We need the plate that stands a portal post on its concrete plinth. The portal carries one end of a crane runway in a wet hall.

Datum is the post's axis. The post is a square hollow section, 120 mm with 5 mm walls, welded on centrally. Four M16 anchors in bonded sockets stand at ±115 mm both ways. The plinth's top is 400 mm square.

The post brings down 12 kN. When the trolley starts or brakes hard, the top of the post is pushed sideways, which gives up to 2 kN m at the foot, either way. The post is painted together with this plate. Two per portal, 24 a year.

The moment decides the thickness. Ignoring the helpful weight, 2 kN m over the 230 mm between anchor rows pulls 8.7 kN on a row. That force acts 55 mm from the post's face, so the plate bends with 478 N m. At 300 mm wide and 15 mm thick its section modulus is 11,250 mm³, which gives 43 MPa: easy for S235, which also welds well to the post.

The plate is 300 mm square. That leaves 35 mm from each anchor to the edge, twice the hole's diameter, and fits the plinth with 50 mm to spare all round. Under 12 kN the concrete sees only 0.13 MPa.

The outline, with 15 mm corner radii, is laser-cut in one go with the four 17.5 mm anchor holes and a 20 mm hole in the middle. Clearance of 1.5 mm on the anchors takes up drilling errors in the floor.

The model, in CadQuery:

```python
"""Foot plate."""

import cadquery as cq


def grid(xs, ys):
    return [(x, y) for x in xs for y in ys]


def both(value):
    return -value, value


CLEAR = {3: 3.4, 4: 4.5, 5: 5.5, 6: 6.6, 8: 9, 10: 11, 12: 13.5, 16: 17.5}
FOOT_PLATE = (300, 300, 15)
FOOT_ANCHORS = grid(both(115), both(115))

width, depth, thickness = FOOT_PLATE

result = (
    cq.Workplane("XY")
    .box(width, depth, thickness, centered=(True, True, False))
    .edges("|Z")
    .fillet(15)
    .faces(">Z")
    .workplane(origin=(0, 0, thickness))
    .pushPoints(FOOT_ANCHORS)
    .hole(CLEAR[16])
    .faces(">Z")
    .workplane(origin=(0, 0, thickness))
    .hole(20)
)
```
